Inside a variable-pitch rotor head, one small part slides on the rotor shaft and joins a bearing to the plate that moves the blades. Datum is the bearing's centre, z up.

- Shaft: hardened steel, 3.96 mm, turning with your part.
- Bearing: 6 x 10 x 3 mm; its inner ring is about 7.3 mm outside and must be clamped.
- Plate: bore 5.6 mm, from the bearing's upper face at 1.5 up to 7.2, with a 0.3 mm countersink on top. It must never come loose.
- Motor bell: its top is at -6 in mid-travel. Travel is 3 mm each way.

Up to 96 N passes along the shaft when the servo stalls. There's no grease, and the head is often under water. We need four this year.

It rubs on hardened steel, wet and without grease, so I turn it from phosphor bronze. The 4 mm bore has 0.04 mm of play on the shaft. At 9.7 mm long, almost two and a half times its bore, it is guided well against tilting.

From below come a flange, 7.4 mm across and 1 mm thick, that backs the bearing's inner ring; a 6 mm seat; and a 5.62 mm neck, pressed into the plate. The seat ends 0.1 mm below the bearing's upper face, so the plate clamps the ring and not the sleeve's shoulder.

The foot lies at -2.5, which clears the bell by 0.5 mm at the bottom of travel.

The press fit alone might creep loose. The neck's top edge is therefore flared by 0.3 mm into the plate's countersink once the plate is on. The wall there is 0.8 mm, thin enough to flare. The bore is opened at both ends, so that no edge scrapes the shaft.

CAD program (CadQuery, mm):

```python
"""Slider sleeve. Turns with the shaft and slides along it; z = 0 is the middle of its bearing. Drawn as fitted, with its top flared into the pitch plate's countersink; flared = False gives the shape to turn."""

import cadquery as cq

SLIDER_BEARING = (6, 10, 3)
SHAFT_D = 4
LEVER_Z = 58
EDGE = 0.3  # chamfers and lead-ins of the small turned pieces
SLEEVE_FLANGE_D, SLEEVE_FLANGE_T, SLEEVE_NECK_D, SLEEVE_PRESS = 7.4, 1, 5.6, 0.02
SLEEVE_LEAD_IN, SLEEVE_MOUTH = 0.5, 0.5  # the neck's taper as turned, and the bore's mouth once it is flared
YOKE_Z = 63.5
YOKE_T = 3.4


def sleeve_skin(flared):
    """Radius and height along the sleeve's outside, from its top to its foot."""
    bore, _, width = SLIDER_BEARING
    top, neck, flange = YOKE_Z + YOKE_T / 2 - LEVER_Z, (SLEEVE_NECK_D + SLEEVE_PRESS) / 2, SLEEVE_FLANGE_D / 2
    rim = [(neck + EDGE, top), (neck, top - EDGE)] if flared else [(neck - 0.2, top), (neck, top - SLEEVE_LEAD_IN)]
    return [*rim, (neck, width / 2 - 0.1), (bore / 2, width / 2 - 0.1 - EDGE), (bore / 2, -width / 2), (flange, -width / 2), (flange, -width / 2 - SLEEVE_FLANGE_T)]


flared = True

skin, r = sleeve_skin(flared), SHAFT_D / 2
(_, top), (_, foot) = skin[0], skin[-1]
mouth = [(r, top - SLEEVE_MOUTH), (r + SLEEVE_MOUTH, top)] if flared else [(r, top)]
sleeve = (
    cq.Workplane("XZ")
    .polyline([*skin, (r + EDGE, foot), (r, foot + EDGE), *mouth])
    .close()
    .revolve(360, (0, 0, 0), (0, 1, 0))
)

result = sleeve
```
